At each end of a motor's stator tooth, the winding must turn round the iron without touching it: 27 turns of 1.22 mm wire at 230 V, laid under tension by a needle. The tooth is 7 mm wide and runs from 27.5 to 39.5 mm from the shaft's axis; slot liners stand 1 mm proud of the iron along both flanks, a 2 mm hole in the yoke lies at 42.2 mm on the tooth's centre line, and the rotor's bore begins at 26 mm. From there to 27.5 mm the tooth widens into a shoe, and the needle passes between the shoes of the twelve teeth through mouths 2.6 mm wide. The winding reaches about 130 °C and is later potted, and 144,000 pieces are needed a year.

With 144,000 a year and a shape full of curves, this is a moulding. PPS with 40% glass stays stiff at 130 °C under the pull of the wire.

The middle is a half-round saddle, 6.8 mm wide, that stands between the liners' ends with 0.1 mm of play a side. Its crown is 4.2 mm above the iron, so the wire leaves the flank and turns in one smooth arc instead of over a steel corner. The saddle is a 1 mm shell, hollow below, which keeps the walls even.

Two cheeks, 6.6 mm high at the bore and 7.2 mm at the yoke, keep the lower layers from sliding off. The inner one ends at 26.2 mm, just outside the bore. Its foot is 11 mm wide: at 12 mm its corners would overhang the shoe by 0.3 mm a side at that end. That would leave 2.0 mm of the 2.6 mm mouth, and a needle sized for the mouth would strike them. At 11 mm they stand 0.17 mm inside the shoe's edges, and so stay out of the mouth even when the saddle takes up its 0.1 mm of play. A foot on the yoke carries a 1.9 mm peg with a chamfered tip, which places the piece until the coil holds it down. Apart from the peg and the hollow the underside is flat, so the mould parts there. The hollow's end faces lean inward by 1°, from 12.2 mm apart at its mouth to 12.1 mm under the crown, so its core draws freely. If they followed the cheeks' slope, the hollow would be 12.3 mm long under the crown and would grip the core.

The model, in CadQuery:

```python
"""Tooth insulator. The saddle for a coil's end turns, between the liners' ends on the tooth that lies along +x."""

import cadquery as cq

TOOTH_W = 7
SHOE_R = 27.5
YOKE_R = 39.5
PEG_R = 42.2
PEG_D = 2
WIRE_D = 1.22
COIL_HALF_W = 4.33
SADDLE_H = 0.5

wall, play, crown = 1, 0.1, SADDLE_H + COIL_HALF_W - WIRE_D / 2
saddle_r, inner, outer = TOOTH_W / 2 - play, SHOE_R - play, YOKE_R + play


def arch(r):
    spring = crown - saddle_r
    return (
        cq.Workplane("YZ", origin=(inner - wall / 2, 0, 0))
        .moveTo(-r, 0)
        .lineTo(-r, spring)
        .threePointArc((0, spring + r), (r, spring))
        .lineTo(r, 0)
        .close()
        .extrude(outer - inner + wall)
    )


# The hollow's core; its ends lean inward, so that it draws from below
core = arch(saddle_r - wall).intersect(
    cq.Workplane("XY", origin=((inner + outer) / 2, 0, 0))
    .rect(outer - inner, TOOTH_W)
    .extrude(crown, taper=1)
)

insulator = arch(saddle_r)
# Cheeks that keep the turns on the saddle; the inner one's foot stays within the shoe, clear of the needle
for x, foot_w, top_w, height in ((inner - 0.6, 11, 7, 6.6), (outer + 0.6, 7.4, 5.6, 7.2)):
    cheek = (
        cq.Workplane("XY", origin=(x, 0, 0))
        .rect(1.2, foot_w)
        .workplane(offset=height)
        .rect(0.9, top_w)
        .loft()
    )
    insulator = insulator.union(cheek)
insulator = insulator.cut(core)

# Foot with its peg in the yoke
foot = cq.Workplane("XY", origin=(PEG_R - 0.4, 0, 0)).rect(4, 5).extrude(1.2, taper=2)
peg = (
    cq.Workplane("XY", origin=(PEG_R, 0, 0))
    .circle((PEG_D - 0.1) / 2)
    .extrude(-1.9)
    .faces("<Z")
    .edges()
    .chamfer(0.3)
)

result = insulator.union(foot).union(peg)
```
